Two parallel aluminium plates, 156 mm apart, carry the upper and lower slew bushes of an underwater arm. This piece stands between them and stops the upper plate from moving sideways over the lower one. With the arm slewed 60° and fully loaded, the upper bush pushes across (along y) with 16 kN, 168 mm above the lower plate's inner face. Taking the slew axis as datum and x toward the rear, the slewing block sweeps a radius of 56 mm, its lever reaches down to y = 7 mm beside this piece, and another wall, which takes the fore-and-aft load, begins at x = 124.5 mm. A post centred at x = 382 mm also joins the plates. Both plates are 30 mm thick and can be drilled from outside. Sea water surrounds it. Yearly need: 12.

Sideways stiffness decides this piece, so I make it a solid block of 6061-T6, milled and anodised. It fills the room between the slewing block and the rear wall: x from 62 to 124 mm, which leaves 6 mm to the sweep, and y from −80 to 5 mm, just clear of the lever.

The push acts on the slew axis, 93 mm ahead of the block's middle, so the upper plate also tries to swing round the block, and the rear post holds it. Levered about that post, the load on the block is 16 kN × 382 / 289 = 21 kN. Treated as a post fixed at its foot, it bends under 21 kN × 168 mm = 3.5 kNm. On a section 62 mm by 85 mm deep that is about 47 MPa.

The joints matter more than the block. Each end has nine M10 threads, 20 mm deep, in three rows. If one outer row alone resists tipping about the opposite edge, 73 mm away, each of its three screws carries about 16 kN. Two 12 mm dowels per end take the shear, in holes reamed through the plates with the frame screwed together, so that all of them bear.

CAD program (CadQuery, mm):

```python
"""Cross wall."""

import cadquery as cq


def grid(us, vs):
    return [(u, v) for u in us for v in vs]


LEAD = 0.6
PITCH = {10: 1.5}
BASE_PLATE = 30
FRAME_GAP = 156
TOP_UNDER = BASE_PLATE + FRAME_GAP
CROSS_WALL = (62, 124, -80, 5)  # from and to in x and y; it takes the yaw bushes' sideways couple
WALL_SCREWS, WALL_DOWELS = grid((73, 93, 113), (-69, -49, -7)), grid((74, 112), (-28,))


def on(normal, level):
    """The face that looks up (1) or down (-1) at that height."""
    return cq.Workplane(cq.Plane((0, 0, level), (1, 0, 0), (0, 0, normal)))


x0, x1, y0, y1 = CROSS_WALL
part = (
    cq.Workplane("XY", origin=(x0, y0, BASE_PLATE))
    .box(x1 - x0, y1 - y0, FRAME_GAP, centered=False)
)

for normal, level in ((1, TOP_UNDER), (-1, BASE_PLATE)):
    # local y runs backwards on the face that looks down
    screws = [(x, normal * y) for x, y in WALL_SCREWS]
    dowels = [(x, normal * y) for x, y in WALL_DOWELS]
    part = (
        part.copyWorkplane(on(normal, level))
        .pushPoints(screws)
        .cboreHole(10 - PITCH[10], 10, 20, depth=20 + 2 * PITCH[10])
        .copyWorkplane(on(normal, level))
        .pushPoints(dowels)
        .cskHole(12, 12 + 2 * LEAD, 90, depth=20)
    )

result = part
```
